The torch flange of a welding robot is turned by a small pinion and a gear on a hollow shaft. Any play shows at the wire. A second, loose gear beside the fixed one is to be pushed round by a spring, so that the pair grips the pinion's tooth from both sides. This is that loose gear.

- Fixed gear: module 1, 64 teeth, 20°, profile shift −0.3, teeth thinned by 0.08 mm.
- Pinion: 16 teeth, shift +0.3, axis 40 mm away.
- Seat: a 50 mm shaft, 4.5 mm long between circlip and shoulder.
- Spring: one open turn at 28 mm radius, 1.9 N m, pushing on a 2 mm pin in each gear.
- Before the pinion is in mesh, the pins must keep the spring wound.
- It moves by fractions of a degree, in grease.
- 300 a year.

To share a pinion with the fixed gear, this one needs the same teeth: module 1, 64 teeth, shift −0.3, which makes it 65.4 mm across. It is turned from 16MnCr5 tube, hobbed, case-hardened, and ground in the bore and on both faces.

The spring presses on the teeth with only 1.9 / 0.032 = 59 N, so a narrow gear is enough. At 4.4 mm wide it has 0.05 mm free on each side of its seat, and the 50.05 mm bore lets it turn on the shaft.

Two holes lie at 28 mm radius, 11.25° either side of a tooth. That is two tooth pitches, so each hole sits under a full tooth and not under a gap. One is 2 mm and holds this gear's pin. The other is 2.5 mm and takes the fixed gear's pin with some room. Until the pinion is in, that pin stops the gear from unwinding.

The model, in CadQuery:

```python
"""J6 split gear."""

import math
import cadquery as cq

LEAD = 0.5


def polar(r, angle):
    return r * math.cos(math.radians(angle)), r * math.sin(math.radians(angle))


REAR_SEAL = (50, 58, 4)
J6_BACKLASH = 0.08
J6_MODULE = 1
J6_GEAR_TEETH = 64
J6_SHIFT = 0.3
SPLIT_X = 64
SPRING_X = 68.5
SPLIT_PLAY = 0.05
SPRING_R = 28
GEAR_PIN, GEAR_PIN_ANGLE, GEAR_PIN_ROOM = (2, 12), 2 * 360 / J6_GEAR_TEETH, 2.5
J6_GEAR_R = J6_MODULE * (J6_GEAR_TEETH / 2 + 1 - J6_SHIFT)
SPLIT_W, SPLIT_BORE = SPRING_X - SPLIT_X - 2 * SPLIT_PLAY, REAR_SEAL[0] + SPLIT_PLAY


def flank(module, teeth, backlash, shift=0):
    """(radius, half angle) up one involute flank of a 20 degree tooth."""
    pitch_r, alpha = module * teeth / 2, math.radians(20)
    base, root = pitch_r * math.cos(alpha), pitch_r - (1.25 - shift) * module
    half = (module * (math.pi / 2 + 2 * shift * math.tan(alpha)) - backlash) / (2 * pitch_r) + math.tan(alpha) - alpha
    radii = [root + 2.25 * module * k / 6 for k in range(7)]
    rolls = [math.acos(min(base / r, 1)) for r in radii]
    return [(r, math.degrees(half - math.tan(a) + a)) for r, a in zip(radii, rolls)]


def gear_teeth(module, teeth, start, end, backlash, shift=0):
    """The gaps of a spur gear about z; a tooth stands on +x."""
    side, step = flank(module, teeth, backlash, shift), 360 / teeth
    left, right = [polar(r, a) for r, a in side], [polar(r, step - a) for r, a in side]
    outside = side[-1][0] + module
    gap = (
        cq.Workplane("XY", origin=(0, 0, start))
        .moveTo(*left[0])
        .spline(left[1:], includeCurrent=True)
        .lineTo(*polar(outside, side[-1][1]))
        .lineTo(*polar(outside, step - side[-1][1]))
        .lineTo(*right[-1])
        .spline(right[-2::-1], includeCurrent=True)
        .threePointArc(polar(side[0][0], step / 2), left[0])
        .close()
        .extrude(end - start)
        .val()
    )
    return cq.Workplane("XY").polarArray(0, 0, 360, teeth).eachpoint(lambda loc: gap.moved(loc))


part = (
    cq.Workplane("XY")
    .circle(J6_GEAR_R)
    .extrude(SPLIT_W)
    .faces("<Z")
    .edges()
    .chamfer(LEAD)
    .faces(">Z")
    .workplane(origin=(0, 0, 0))
    .hole(SPLIT_BORE)
    .edges("%CIRCLE")
    .edges(cq.selectors.RadiusNthSelector(0))
    .chamfer(0.3)
)
part = part.cut(gear_teeth(J6_MODULE, J6_GEAR_TEETH, 0, SPLIT_W, J6_BACKLASH, -J6_SHIFT))

for side, d in ((1, GEAR_PIN[0]), (-1, GEAR_PIN_ROOM)):
    part = (
        part.faces(">Z")
        .workplane(origin=(0, 0, 0))
        .pushPoints([polar(SPRING_R, side * GEAR_PIN_ANGLE)])
        .hole(d)
    )

result = part
```
